- Two legs carry a folded dish antenna through a spacecraft's launch. This member ties their heads together, so that they don't fold over sideways.
- Leg heads: aluminium blocks with facing sides 516 mm apart. Each side is 60 mm wide and 50 mm along the leg.
- The legs' feet rest in seats 362 mm from the blocks' near faces; take them as free to tilt.
- The dish's back passes as little as 3.8 mm beyond those near faces, so nothing may rise above them by more than that.
- Load: the 22 kg dish at 1.875 g sideways, 405 N.
- Welded construction; one a year.

Legs that can tilt at their feet stand up only if their heads are held stiffly, so this is the beam of a portal frame. Each leg takes 202 N. At 387 mm from its foot to the beam's middle line, that makes 78 N m at each end.

I fill the blocks' sides: a rectangular tube of 50 × 60 mm, with the 50 mm along the legs. It lies flush with the near faces and so stays 3.8 mm under the dish, and it can be welded all round. With a 3 mm wall the section modulus in the frame's plane is 9,480 mm³ and the stress 8 MPa. The wall is there for welding to solid blocks and for stiffness, not for strength.

Welded all round without a vent, the tube shuts in 1.2 litres of air, which blows out through the last of the weld as it heats, and what stays presses on the walls with 1 bar in space. So a 4 mm hole is drilled before welding, through the middle of one 50 mm side and halfway along, where the sideways load doesn't bend the tube.

Aluminium 6061-T6 welds to the blocks. The piece is sawn square to 516 mm and weighs 0.86 kg.

CAD program (CadQuery, mm):

```python
"""Stay bridge. It joins the two legs into a portal frame.

z = 0 is the side of one block, z runs to the other block, and x runs along the legs.
"""

import cadquery as cq

RIB_X = 320
RIB_T = 4
STAY_BLOCK = (60, 60, 50)
STAY_WALL = 3
STAY_VENT_D = 4  # the welded tube breathes through it; drilled before welding


def box_tube(width, depth, wall, length):
    bore = cq.Workplane("XY").rect(width - 2 * wall, depth - 2 * wall).extrude(length)
    return cq.Workplane("XY").rect(width, depth).extrude(length).edges("|Z").fillet(wall).cut(bore)


RIB_IN = RIB_X - RIB_T / 2
STAY_X = RIB_IN - STAY_BLOCK[0] / 2
STAY_BRIDGE_L = 2 * STAY_X - STAY_BLOCK[0]

vent = (
    cq.Workplane("XZ", origin=(0, STAY_BLOCK[1] / 2, STAY_BRIDGE_L / 2))
    .circle(STAY_VENT_D / 2)
    .extrude(2 * STAY_WALL, both=True)
)

result = box_tube(STAY_BLOCK[2], STAY_BLOCK[1], STAY_WALL, STAY_BRIDGE_L).cut(vent)
```
